- Switches the air in a 5/3 valve by sliding ±3 mm in a 9 mm bore. Positions are from mid-bore.
- Chambers: supply −3 to 3, outlets ±6.8 to ±10.8, exhausts ±17.3 to ±21.3. Lands are rounded over 1.1 mm at each end; the bore ends at ±30.
- Centred: supply open to both outlets, exhausts shut. Shifted: one outlet exhausts.
- Six seals, 9.3 x 5.3 x 1.3, squeezed about 10%; the outermost close the bore's ends.
- Two wear rings, 7 mm inside and 7 wide.
- Beyond −30, two sliding spring seats with 6.3 mm bores span −30 to −43. The spool must carry the inner one outward and, through a size 4 DIN 6799 clip, the outer one inward.
- Loose pistons push at −50.9 and 31.4 with 227 N, 425 N at proof.
- Air needs about 12 mm² past the spool, the area of a 3.9 mm bore.

A shut switching seal should stand 0.65 mm inside the true bore. For the supply that means 3 + 1.1 + 0.65 − 3 = 1.75 mm from the middle when centred, and for the exhausts 17.3 − 1.1 − 0.65 = 15.55. The end seals sit at 25.65, the middle of their lands. Grooves 5.4 across and 1.5 wide squeeze the 2.0 mm seals to 1.8.

Between the switching seals the spool necks down to 5 mm, which opens 44 mm² in the bore. The tightest place is where an open seal stands just clear of its land, at the supply when centred and at the exhaust when shifted. There the crest beside the seal is 0.8 mm from the land's rounded edge, which leaves π × 8.9 × 0.8 = 22 mm², against the 12 needed. If both pistons press at once, the weakest section is the clip's groove, 4 mm across: 425 N / 12.6 mm² = 34 MPa at proof.

At −30 the 8.2 mm body steps down to a 6 mm tail. That shoulder and the clip's inner face are 13 mm apart, the same as the seats' span, so there is no play at centre.

I turn it from aluminium bar, all seal grooves in one chucking so that their spacing holds, then anodise it. Edges are broken 0.3 mm at the ends.

CAD program (CadQuery, mm):

```python
"""Spool. Along z, with z = 0 in the middle of the body and the tail toward -z."""

from math import radians, tan
import cadquery as cq

BODY_L = 50
HOUSING_L = 19.5
SLOT_W = 4
SPIGOT_L = 5
OUTLET_CHAMBER, EXHAUST_CHAMBER, SUPPLY_CHAMBER_W = 8.8, 19.3, 6  # two places and a width
CHAMBERS = [(-EXHAUST_CHAMBER, SLOT_W), (-OUTLET_CHAMBER, SLOT_W), (0, SUPPLY_CHAMBER_W),
            (OUTLET_CHAMBER, SLOT_W), (EXHAUST_CHAMBER, SLOT_W)]
LEAD_L = 1.1
BODY_END = BODY_L / 2
BORE_END = BODY_END + SPIGOT_L
WALLS = [-BORE_END, *[x + side * width / 2 for x, width in CHAMBERS for side in (-1, 1)], BORE_END]
LANDS = list(zip(WALLS[::2], WALLS[1::2]))
STROKE = 3  # each way
PAD_H = 1.6
PAD_Z = SPIGOT_L - PAD_H
SPOOL_D, NECK_D, TAIL_D, END_CHAMFER = 8.2, 5, 6, 0.3
SEAL_LAP = 0.65  # from a shut seal's middle to where the land's rounding begins
SUPPLY_SEAL = SUPPLY_CHAMBER_W / 2 + LEAD_L + SEAL_LAP - STROKE
EXHAUST_SEAL = EXHAUST_CHAMBER - SLOT_W / 2 - LEAD_L - SEAL_LAP
END_SEAL = sum(LANDS[-1]) / 2
SEALS = [-END_SEAL, -EXHAUST_SEAL, -SUPPLY_SEAL, SUPPLY_SEAL, EXHAUST_SEAL, END_SEAL]
GROOVE_D, GROOVE_W, CREST = 5.4, 1.5, 0.3
NECK_FROM, NECK_TO = SUPPLY_SEAL + GROOVE_W / 2 + CREST, EXHAUST_SEAL - GROOVE_W / 2 - CREST
NECKS = [(NECK_FROM, NECK_TO), (-NECK_TO, -NECK_FROM)]
RING_AT = (EXHAUST_SEAL + END_SEAL) / 2
RING_ID = 7
RING_W = 7
RING_GROOVE_W = RING_W + 0.2
CENTRE_D = 2  # centre hole
POCKET_L = 18
CLIP_GROOVE_D = 4
CLIP_T = 0.7
CLIP_GROOVE_W = CLIP_T + 0.05
HOUSING_END = -BODY_END - HOUSING_L
POCKET_END = -BODY_END - POCKET_L
CLIP_BACK = POCKET_END - CLIP_T  # the spring holds the clip against this wall of its groove
TAIL_END, SPOOL_END = HOUSING_END - STROKE - PAD_Z, BODY_END + STROKE + PAD_Z  # at the pistons' pads


def spool_grooves():
    """(from, to, root diameter) of the grooves for seals and wear rings."""
    return sorted([(z - GROOVE_W / 2, z + GROOVE_W / 2, GROOVE_D) for z in SEALS]
                  + [(z - RING_GROOVE_W / 2, z + RING_GROOVE_W / 2, RING_ID) for z in (-RING_AT, RING_AT)])


r, tail_r, neck_r, c = SPOOL_D / 2, TAIL_D / 2, NECK_D / 2, END_CHAMFER
clip_groove = (CLIP_BACK, CLIP_BACK + CLIP_GROOVE_W, CLIP_GROOVE_D)
spool = (
    cq.Workplane("XZ")
    .polyline([(0, TAIL_END), (tail_r - c, TAIL_END), (tail_r, TAIL_END + c), (tail_r, -BORE_END),
               (r - c, -BORE_END), (r, c - BORE_END), (r, SPOOL_END - c), (r - c, SPOOL_END),
               (CENTRE_D / 2, SPOOL_END), (0, SPOOL_END - CENTRE_D / 2 / tan(radians(30)))])
    .close()
    .revolve(360, (0, 0, 0), (0, 1, 0))
)
for z0, z1, d in spool_grooves() + [clip_groove]:
    spool = spool.cut(cq.Workplane("XY", origin=(0, 0, z0)).circle(SPOOL_D).circle(d / 2).extrude(z1 - z0))

# Two necks with 45 degree flanks carry the air
flank = r - neck_r
for z0, z1 in NECKS:
    neck = (
        cq.Workplane("XZ")
        .polyline([(r, z0), (SPOOL_D, z0), (SPOOL_D, z1), (r, z1), (neck_r, z1 - flank), (neck_r, z0 + flank)])
        .close()
        .revolve(360, (0, 0, 0), (0, 1, 0))
    )
    spool = spool.cut(neck)

result = spool
```
